At each side of a surgical robot's elbow, a plastic cover has to be held against the end of the hinge pin, and the hole closed neatly.

- Pin: stainless steel. It turns with the cover, so there is no motion between them. Its end has an M12 thread, 9 mm deep.
- Cover: 3 mm thick on top of the pin, with a 12.4 mm hole. Outside is a round recess, 26 mm across and 2.7 to 2.9 mm deep, as the surface slopes a little.
- Only light clamping is needed; the cover has other screws.
- Nothing may stand out to catch the sterile drape, and the surface is wiped with disinfectant.
- Service staff must open it without special tools.
- 600 a year.

A plain screw would do the clamping, but its head would leave a socket that collects dirt. This is a wide, flat-headed plug instead, turned from 6061 bar, with its slot milled afterwards. The load is slight, so aluminium is strong enough. It must be anodised, as disinfectant would stain and pit it bare, and its thread needs silicone grease, so that it doesn't seize in the stainless pin.

The head is 25 mm across and 2.5 mm thick. It lies in the 26 mm recess and ends 0.2 to 0.4 mm under the cover's surface, with a 0.8 mm chamfer so that a drape slides over it. Left open, the gap round the head, 0.5 mm wide and nearly 3 mm deep, would collect dirt where no wipe reaches. So it is filled with neutral-cure silicone, level with the head, once the plug is tight; service staff slit the bead with a knife and renew it. Silicone doesn't stick on the thread's grease, so only the thread is greased, and the recess and the head's rim are wiped clean before the plug goes in. The head covers the 12.4 mm hole with more than 6 mm all round, which spreads the clamping over the thin plastic.

Below the head a neck of 9.6 mm passes the 3 mm wall, so no thread bears on the cover. The M12 thread is 8 mm long, short enough not to bottom in the pin. A slot 2 mm wide, 16 mm long and only 1 mm deep takes a coin and wipes clean.

The part in CadQuery (millimetres):

```python
"""Elbow cap. Z runs outward along the hinge pin from the elbow's middle plane; the floor of the cover's recess is at EAR_OUT."""

import cadquery as cq

EAR_OUT = 78

CAP_THREAD = 12


def make_elbow_cap():
    """Once it is tight, the gap round its head is filled with neutral-cure silicone, level with the head."""
    cap = (
        cq.Workplane("XZ")
        .polyline([
            (0, EAR_OUT - 11),
            (CAP_THREAD / 2 - 1, EAR_OUT - 11),
            (CAP_THREAD / 2, EAR_OUT - 11 + 1),
            (CAP_THREAD / 2, EAR_OUT - 3),
            (4.8, EAR_OUT - 3),
            (4.8, EAR_OUT),
            (12.5, EAR_OUT),
            (12.5, EAR_OUT + 2.5 - 0.8),
            (12.5 - 0.8, EAR_OUT + 2.5),
            (0, EAR_OUT + 2.5),
        ])
        .close()
        .revolve(360, (0, 0), (0, 1))
    )
    slot = cq.Workplane("XY", origin=(0, 0, EAR_OUT + 1.5)).slot2D(16, 2, 90).extrude(1)
    return cap.cut(slot)


result = make_elbow_cap()
```
